A palletizing arm keeps its tool level through two chains of rods, and this link joins them at the elbow. Its datum is the elbow axis and its own outer face.

It turns on an 8 mm shaft, on two 8 x 19 x 6 bearings whose inner rings are 2 mm apart; they occupy 0 to 14 mm inward of the face. Two pins with 10.04 mm shanks are pressed into it. One is 61 mm behind the axis and 34 above, points outward and has a 6 mm shank. The other is 55 ahead and 45 above, points inward and has a 12 mm shank; its collar must seat 12 mm inward of the face.

Each rod pushes or pulls with up to 140 N. The link moves with the arm all day, so weight counts. Make 1,000 a year.

Three points with a force at each call for a triangle. I mill it from 6061 plate as an open frame 6 mm thick, with struts about 8 mm wide at their narrowest, since the load is little and every gram here is lifted. A rod's 140 N can put 250 N along a strut, which is 5 MPa. The front rod also runs 13.5 mm off the plate's middle and so bends the frame with 1.9 N m: 40 MPa even if one strut took it all, where 6061-T6 yields at about 275.

Only two corners need more depth. The pivot has a boss of 27 mm, 14 deep, with a bearing seat from each face. The seats are 18.99 mm, so they grip the outer rings, and the metal left between them touches those rings only. The front corner has a boss of 22 mm, 12 deep, which carries the inward pin's collar to its place and gives it a long grip. Its pin goes in from the boss's end, so the hole has a 0.3 mm lead-in there as well as at the outer face. At a sharp edge the 10.04 mm shank could start askew in the 10 mm hole and raise a burr, which would keep the collar from seating. The rear pin needs only the plate's own 6 mm.

Both bosses stand on the inner side, so the outer face stays flat. The plate is milled from the bosses' side first and then turned over.

The model, in CadQuery:

```python
"""Elbow plate. The open triangle that links both levelling rods; z = 0 is its outer face."""

import cadquery as cq

REAR_LINK, FRONT_LINK = (61, 34), (-55, 45)  # short sides of the two levelling parallelograms
LEAD_IN = 0.5
BEARINGS = {"698": (8, 11.5, 19, 6), "6900": (10, 13.8, 22, 6), "6000": (10, 15.1, 26, 8), "6804": (20, 23.8, 32, 7)}  # bore, inner ring, outside, width
SEAT_PRESS = 0.01
PIN_SHANK = 10
LINK_T = 6
LINK_FRONT_BOSS = 12
LINK_HUB = 14


def seat_d(bearing):
    """A seat to M7: it grips the outer ring and leaves the bearing its play."""
    return BEARINGS[bearing][2] - SEAT_PRESS


def lead_in(body, d, size):
    """Chamfers the outermost rims, above and below, of the holes of diameter d."""
    rims = body.edges("%CIRCLE").filter(lambda e: abs(e.radius() - d / 2) < 1e-4)
    return rims.edges(">Z or <Z").chamfer(size)


eyes = [((0, 0), 13.5, LINK_HUB), (REAR_LINK, 11, LINK_T), (FRONT_LINK, 11, LINK_FRONT_BOSS)]

plate = cq.Workplane("XY").polyline([at for at, _, _ in eyes]).close().offset2D(4).extrude(-LINK_T)
for at, r, _ in eyes:
    plate = plate.union(cq.Workplane("XY").center(*at).circle(r).extrude(-LINK_T))
plate = plate.faces("#Z").edges("|Z").fillet(9)  # notches between the sides and the eyes

window = (
    cq.Workplane("XY")
    .polyline([(1.5, 3.5), (REAR_LINK[0] - 15, REAR_LINK[1] - 3), (FRONT_LINK[0] + 13, FRONT_LINK[1] - 5.5)])
    .close()
    .extrude(-LINK_T)
    .edges("|Z and <Y").fillet(55)
    .edges("|Z and (<X or >X)").fillet(2.6)
)
plate = plate.cut(window)

for at, r, depth in eyes[::2]:
    plate = plate.union(cq.Workplane("XY").center(*at).circle(r).extrude(-depth))

# a bearing's seat at each end of the hub, and between them a shoulder that touches the outer rings only
_, _, d, width = BEARINGS["698"]
plate = plate.faces(">Z").workplane(origin=(0, 0, 0)).cboreHole(d - 3, seat_d("698"), width)
plate = plate.faces("<Z").workplane(origin=(0, 0, 0)).circle(seat_d("698") / 2).cutBlind(-width)
plate = lead_in(plate, seat_d("698"), LEAD_IN)

plate = plate.faces(">Z").workplane(origin=(0, 0, 0)).pushPoints([REAR_LINK, FRONT_LINK]).hole(PIN_SHANK)
plate = lead_in(plate, PIN_SHANK, 0.3)  # the front pin goes in from its boss's end

result = plate
```
